A lift cylinder stands upright in a foot that only centres it. Its upper part leans against a shaped saddle and must be held there, yet come out forwards for service.

- The cylinder is 50 mm across; its axis is 63 mm ahead of the front face of a steel crossbar.
- The bar is 30 mm thick, with two 6.6 mm holes 56 mm apart, level and centred on the cylinder. Its rear face can be reached with a spanner.
- The carriage passes 126 mm ahead of the bar's front face. Fully lowered, it stands wholly below the holes.
- The ram may push sideways with 250 N at its head. The foot is 641 mm below the holes and the ram's head 586 mm above them.
- The hold must not loosen with vibration.
- Dry indoor use; 40 a year.

About the foot, 250 N at the ram's head becomes 250 × 1,227 / 641 = 480 N at the holding point. Two legs share it, 240 N each. On an M6 thread of 20 mm² that is 12 MPa, so the rod follows the 6.6 mm holes rather than the load.

I bend it from 6 mm 42CrMo4 rod round a 25 mm inside radius, so it lies snugly on the barrel, with its legs 56 mm apart. Bending needs one former and no welding. The front of the bow is 94 mm ahead of the bar, 32 mm clear of the carriage.

The legs pass through the bar and end 12 mm behind it. That takes an M6 lock nut with about 4 mm to spare; the lock nuts deal with vibration. Both ends are threaded, and the bolt is zinc-plated. The legs must move 42 mm to leave the bar, more than the 32 mm in front of the bow, so the carriage is fully lowered first. Then, with the nuts off, the bolt draws out forwards and frees the cylinder.

CAD program (FreeCAD, mm):

```python
"""U-bolt."""

import FreeCAD as App
import Part
from FreeCAD import Vector

RAM_X = 63
BARREL_D = 50
U_BOLT_D = 6
U_BOLT_END = -42

r = (BARREL_D + U_BOLT_D) / 2
leg = RAM_X - U_BOLT_END

# Straight legs
lower = Part.makeCylinder(U_BOLT_D / 2, leg, Vector(U_BOLT_END, -r, 0), Vector(1, 0, 0))
upper = Part.makeCylinder(U_BOLT_D / 2, leg, Vector(U_BOLT_END, r, 0), Vector(1, 0, 0))

# Half-round bend
section = Part.Face(Part.Wire(Part.makeCircle(U_BOLT_D / 2, Vector(RAM_X, -r, 0), Vector(1, 0, 0))))
bend = section.revolve(Vector(RAM_X, 0, 0), Vector(0, 0, 1), 180)

result = bend.multiFuse([lower, upper]).removeSplitter()
Part.show(result)
```
